Job: hold motor, sensor and gear shafts of a small servo at their centres. x runs from the case's middle, z from its base.

- Case layer from z = 13 to 17, 23 × 12 mm, corners R1; located in the layers below (the sleeve) and above (the top cover), each 10 mm wide inside. The cover has a post in each corner, from x = ±8.7 and y = ±3.2 outward; the sleeve holds the motor in a 10.04 mm bore.
- Below, faces at z = 14.9: motor at x = −5.1 (can 10 mm, nose 3.5 × 0.7 mm, 1.08 mm holes 3 mm from its axis toward −x and ±y); sensor at x = 5.5 (7.8 mm square, 1.08 mm holes at −2.5, ±2.5 from its axis).
- Fixed 1 mm pin at x = 0.1, upward from z = 14.9. An 8.66 mm wheel turns on it from z = 16.17.
- Output stem, 1.6 mm, turns at x = 5.5 under 44 N sideways. A gear on it thrusts down at z = 17.27; its underside is recessed 0.4 mm from radius 1.77 to 3.15.
- Four 1.2 mm screws at x = ±10.1, y = ±4.6.
- Centres within 0.03 mm; 40,000 yearly.

Three centres within 0.03 mm are easiest to hold when one mould half forms them all, so the deck is a single moulding in PA6-GF30. A 1 mm plate at z = 14.9 carries everything.

Pegs of 1 mm clock motor and sensor, and a 3.53 mm hole centres the motor's nose. The pin presses into a 0.99 mm seat and stops on a rib below. A 0.2 mm boss round it carries the first wheel.

The stem's bore is sized to 1.63 mm after moulding. A boss lengthens it up to z = 17.2, where it takes the gear's thrust, and a 0.3 mm rim enters the gear's recess to pilot its hub. The boss is cut off at x = 5.1, because the wheel on the pin sweeps to x = 4.43.

Lips locate the layers on either side. The lower pair does so only across the case; lengthwise the motor, in the sleeve's bore, sets the deck. The upper ones carry crush ribs, 0.03 mm tight a side, which centre the cover despite differing shrinkage.

The model, in FreeCAD:

```python
"""Gear deck."""

import math
import FreeCAD as App
import Part
from FreeCAD import Vector

LENGTH, WIDTH, CORNER_R = 23, 12, 1
DECK_Z = 13
TOP_Z = 17
WALL, FLOOR_R = 1, 0.3  # the case's wall, and its radius at a floor
DRAFT = 0.5
SEAM = 0.1
SCREW_X, SCREW_Y = 10.1, 4.6
SCREW_HOLE_D = 1.35
POST, POST_R = 2.8, 1.1  # corner posts round the screws, from the outside
POST_X = LENGTH / 2 - POST
LIP_T, LIP_H, LIP_LEAD = 0.7, 0.7, 0.3
SLEEVE_PLAY, COVER_PLAY = 0.15, 0.1  # a side, between the lips and the next layer
LIP_END_X = POST_X + 0.2  # the outer lips run into the posts
DECK_LIPS = [(4.6, 6.4)]  # the deck's in the sleeve, where the motor sets it lengthwise
COVER_LIPS = [(-LIP_END_X, -7.2), (2, 3.2), (7.7, LIP_END_X)]  # clear of the wheels
CRUSH_R, CRUSH = 0.25, 0.03  # ribs on those lips, and how tight they are: they centre the top cover however the two mouldings shrink


class Gear:
    """Involute spur teeth of 20 degrees; top is the addendum in modules."""

    def __init__(self, module, teeth, shift, top):
        self.pitch_r = module * teeth / 2
        self.tip_r = self.pitch_r + module * (top + shift)


MOTOR_PINION = Gear(0.2, 10, 0.4, 0.95)
WHEELS = {1: Gear(0.2, 42, -0.4, 1.05), 2: Gear(0.2, 44, -0.4, 1.05), 3: Gear(0.2, 41, -0.4, 1.05)}
PINIONS = {1: Gear(0.2, 10, 0.4, 0.95), 2: Gear(0.2, 13, 0.4, 0.95), 3: Gear(0.3, 9, 0.4, 0.9)}
OUTPUT_WHEEL = Gear(0.3, 27, -0.4, 1)
FACE = {1: 0.8, 2: 1, 3: 1.4}
GEAR_HUB_R = {n: PINIONS[n].tip_r + 0.2 for n in PINIONS}
RUN = 0.03
WHEEL_GAP, END_FLOAT = 0.3, 0.07  # between two wheels, and at each thrust face
BORE_LEAD = 0.15
OUTPUT_X = 5.5
PIN_X = OUTPUT_X - OUTPUT_WHEEL.pitch_r - PINIONS[3].pitch_r
MOTOR_X = PIN_X - WHEELS[1].pitch_r - MOTOR_PINION.pitch_r
MOTOR_D = 10
MOTOR_L = 12
MOTOR_NOSE_D = 3.5
MOTOR_KEYS, MOTOR_KEY_H = [(0, -3), (-3, 0), (0, 3)], 0.6  # holes in its face, which take the deck's pegs one way only
PEG_D = 1
BOARD_Z, BOARD_T = 2.3, 0.6
PLATE_Z = BOARD_Z + BOARD_T + MOTOR_L  # the deck's plate lies on the motor
PIN_D = 1
PIN_BOSS_D = 2.8
PIN_BOSS_H = 0.2
PIN_SEAT_D = 0.99
GEAR_Z = {1: PLATE_Z + WALL + PIN_BOSS_H + END_FLOAT}
GEAR_Z[2] = GEAR_Z[1] + FACE[1] + WHEEL_GAP
GEAR_Z[3] = GEAR_Z[2] + FACE[2] + WHEEL_GAP
POT_SIZE = (7.8, 7.8)
POT_PLAY, POT_RIB = 0.1, (1.45, 4, 1.2)
POT_PEGS, POT_PEG_H = [(-2.5, -2.5), (-2.5, 2.5)], 1
STEM_D = 1.6
THRUST_BOSS_D, THRUST_BOSS_BACK, PILOT_H = 5.2, 0.4, 0.3  # the deck's boss under the second gear, cut back for the first wheel
INNER_L, INNER_W = LENGTH - 2 * WALL, WIDTH - 2 * WALL
SCREW_PLACES = [(sx * SCREW_X, sy * SCREW_Y) for sx in (-1, 1) for sy in (-1, 1)]
UP, DOWN = Vector(0, 0, 1), Vector(0, 0, -1)


def rounded_rectangle(length, width, radius, centre):
    dx, dy = length / 2 - radius, width / 2 - radius
    corners = [(dx, dy), (-dx, dy), (-dx, -dy), (dx, -dy)]
    ways = [Vector(1, 0, 0), Vector(0, 1, 0), Vector(-1, 0, 0), Vector(0, -1, 0)]
    edges = []
    for i, (x, y) in enumerate(corners):
        middle = centre + Vector(x, y, 0)
        following = centre + Vector(*corners[(i + 1) % 4], 0)
        way = ways[(i + 1) % 4]
        edges.append(Part.makeCircle(radius, middle, UP, 90 * i, 90 * (i + 1)))
        edges.append(Part.makeLine(middle + way * radius, following + way * radius))
    return Part.Wire(edges)


def case_outline(z, inset=0):
    return rounded_rectangle(LENGTH - 2 * inset, WIDTH - 2 * inset, CORNER_R - inset, Vector(0, 0, z))


def posts(z, height, ledge=0):
    size = 2 * (POST + ledge)
    return [
        Part.Face(rounded_rectangle(size, size, POST_R + ledge, Vector(sx * LENGTH / 2, sy * WIDTH / 2, z))).extrude(Vector(0, 0, height))
        for sx in (-1, 1)
        for sy in (-1, 1)
    ]


def pocket(floor_z, depth):
    """What a core forms in a layer of the case: from a floor with rounded edges, upward or downward."""
    # The inside of the case: a wall all round and a post in each corner
    room = Part.makeBox(INNER_L, INNER_W, abs(depth), Vector(-INNER_L / 2, -INNER_W / 2, min(floor_z, floor_z + depth)))
    room = room.cut(posts(floor_z, depth))
    return room.makeFillet(FLOOR_R, [e for e in room.Edges if abs(e.CenterOfMass.z - floor_z) < 0.001])


def lip_section(x, foot_z, joint_z, play):
    """Both locating lips across the case at x: from foot_z along the side walls, and past the joint with a lead-in."""
    way = 1 if joint_z > foot_z else -1
    wall, face, tip = INNER_W / 2, INNER_W / 2 - play, joint_z + way * LIP_H
    back = face - LIP_T
    toe, heel = (back - FLOOR_R, foot_z), (back, foot_z + way * FLOOR_R)
    bulge = FLOOR_R * (1 - math.sqrt(0.5))
    middle = (back - bulge, foot_z + way * bulge)
    outline = [toe, (wall + 0.2, foot_z), (wall + 0.2, joint_z), (face, joint_z), (face, tip - way * LIP_LEAD), (face - LIP_LEAD / 2, tip), (back, tip), heel]
    faces = []
    for side in (-1, 1):
        lines = Part.makePolygon([Vector(x, side * y, z) for y, z in outline])
        arc = Part.Arc(*[Vector(x, side * y, z) for y, z in (heel, middle, toe)]).toShape()
        faces.append(Part.Face(Part.Wire(lines.Edges + [arc])))
    return faces


def lips(spans, foot_z, joint_z, play):
    """Locating lips along both side walls; past the joint they keep their play from the next layer's posts too."""
    parts = []
    for start, end in spans:
        for section in lip_section(start, foot_z, joint_z, play):
            parts.append(section.extrude(Vector(end - start, 0, 0)))
    return Part.makeCompound(parts).cut(posts(joint_z, math.copysign(LIP_H, joint_z - foot_z), play))


def pegs(x, places, height):
    """Pegs under the deck's plate, which clock the unit at x."""
    parts = []
    for dx, y in places:
        peg = Part.makeCylinder(PEG_D / 2, height, Vector(x + dx, y, PLATE_Z - height))
        end = [e for e in peg.Edges if abs(e.CenterOfMass.z - (PLATE_Z - height)) < 0.001]
        parts.append(peg.makeChamfer(BORE_LEAD, end))
    return parts


def thrust_boss():
    """Lengthens the stem's bearing, and takes a push on the output by way of the second gear, whose hub its rim pilots."""
    foot, face, pilot_r = PLATE_Z + WALL, GEAR_Z[2] - END_FLOAT, GEAR_HUB_R[2] + 0.2
    boss = Part.makeCone(THRUST_BOSS_D / 2 + 0.05, THRUST_BOSS_D / 2, face + PILOT_H - foot, Vector(0, 0, foot))
    boss = boss.cut(Part.makeCone(pilot_r, pilot_r + 0.05, PILOT_H, Vector(0, 0, face)))
    # The cones' seams lie on the side that is cut back
    boss = boss.rotated(Vector(0, 0, 0), UP, 180)
    return boss.common(Part.makeBox(LENGTH, LENGTH, LENGTH, Vector(-THRUST_BOSS_BACK, -LENGTH / 2, 0)))


def countersunk_hole(place, way, radius, sink_radius, angle):
    sink_depth = sink_radius / math.tan(math.radians(angle / 2))
    hole = Part.makeCylinder(radius, LENGTH, place, way)
    return hole.fuse(Part.makeCone(sink_radius, 0, sink_depth, place, way))


stock = 0

plate_top, stem_r = PLATE_Z + WALL, (STEM_D + RUN) / 2
rib_x, rib_y, lip_y = POST_X + CRUSH - CRUSH_R, INNER_W / 2 + CRUSH - CRUSH_R, INNER_W / 2 - COVER_PLAY - LIP_T / 2

inset = (TOP_Z - DECK_Z) * math.tan(math.radians(DRAFT))
deck = Part.makeLoft([case_outline(DECK_Z), case_outline(TOP_Z, inset)], True, True)
deck = deck.makeChamfer(SEAM, [e for e in deck.Edges if min(abs(e.CenterOfMass.z - z) for z in (DECK_Z, TOP_Z)) < 0.001])
deck = deck.cut(pocket(plate_top, TOP_Z - plate_top))
deck = deck.cut(pocket(PLATE_Z, DECK_Z - PLATE_Z))
deck = deck.cut(Part.makeCylinder(MOTOR_D / 2 + 0.1, PLATE_Z - DECK_Z, Vector(MOTOR_X, 0, DECK_Z)))
deck = deck.fuse(lips(DECK_LIPS, PLATE_Z, DECK_Z, SLEEVE_PLAY)).removeSplitter()
deck = deck.fuse(lips(COVER_LIPS, plate_top, TOP_Z, COVER_PLAY)).removeSplitter()

# Crush ribs against the top cover's posts and side walls, their seams turned into the lips
ribs = []
for x, y in ((rib_x, lip_y), (rib_x - 0.4, rib_y)):
    for sx in (-1, 1):
        for sy in (-1, 1):
            stem = Part.makeCylinder(CRUSH_R, LIP_H - LIP_LEAD, Vector(0, 0, TOP_Z))
            lead = Part.makeCone(CRUSH_R, CRUSH_R - LIP_LEAD / 2, LIP_LEAD - 0.05, Vector(0, 0, TOP_Z + LIP_H - LIP_LEAD))
            for rib in (stem, lead):
                ribs.append(rib.rotated(Vector(0, 0, 0), UP, -90 * sy).translated(Vector(sx * x, sy * y, 0)))
deck = deck.fuse(ribs).removeSplitter()

# Seats of gear pin and motor nose, and the bearing of the output's stem, each with its lead-in
pin_foot = Vector(PIN_X, 0, plate_top)
deck = deck.fuse(Part.makeCylinder(PIN_BOSS_D / 2, PIN_BOSS_H, pin_foot)).removeSplitter()
deck = deck.makeFillet(FLOOR_R / 2, [e for e in deck.Edges if e.CenterOfMass.distanceToPoint(pin_foot) < 0.001])
deck = deck.cut(countersunk_hole(Vector(PIN_X, 0, plate_top + PIN_BOSS_H), DOWN, PIN_SEAT_D / 2, PIN_D / 2 + 0.1, 60))
deck = deck.cut(countersunk_hole(Vector(MOTOR_X, 0, PLATE_Z), UP, (MOTOR_NOSE_D + RUN) / 2, MOTOR_NOSE_D / 2 + 0.25, 80))
deck = deck.fuse(thrust_boss().translated(Vector(OUTPUT_X, 0, 0))).removeSplitter()
deck = deck.cut(countersunk_hole(Vector(OUTPUT_X, 0, GEAR_Z[2] - END_FLOAT), DOWN, stem_r - stock, stem_r + BORE_LEAD, 60))
deck = deck.fuse(pegs(MOTOR_X, MOTOR_KEYS, MOTOR_KEY_H - 0.1) + pegs(OUTPUT_X, POT_PEGS, POT_PEG_H)).removeSplitter()

# The gear pin stands on a rib between motor and potentiometer
rib_end = OUTPUT_X - POT_SIZE[0] / 2 - POT_PLAY
deck = deck.fuse(Part.makeBox(*POT_RIB, Vector(rib_end - POT_RIB[0], -POT_RIB[1] / 2, PLATE_Z - POT_RIB[2]))).removeSplitter()
deck = deck.cut([Part.makeCylinder(SCREW_HOLE_D / 2, LENGTH, Vector(x, y, 0)) for x, y in SCREW_PLACES])

result = deck.removeSplitter()
Part.show(result)
```
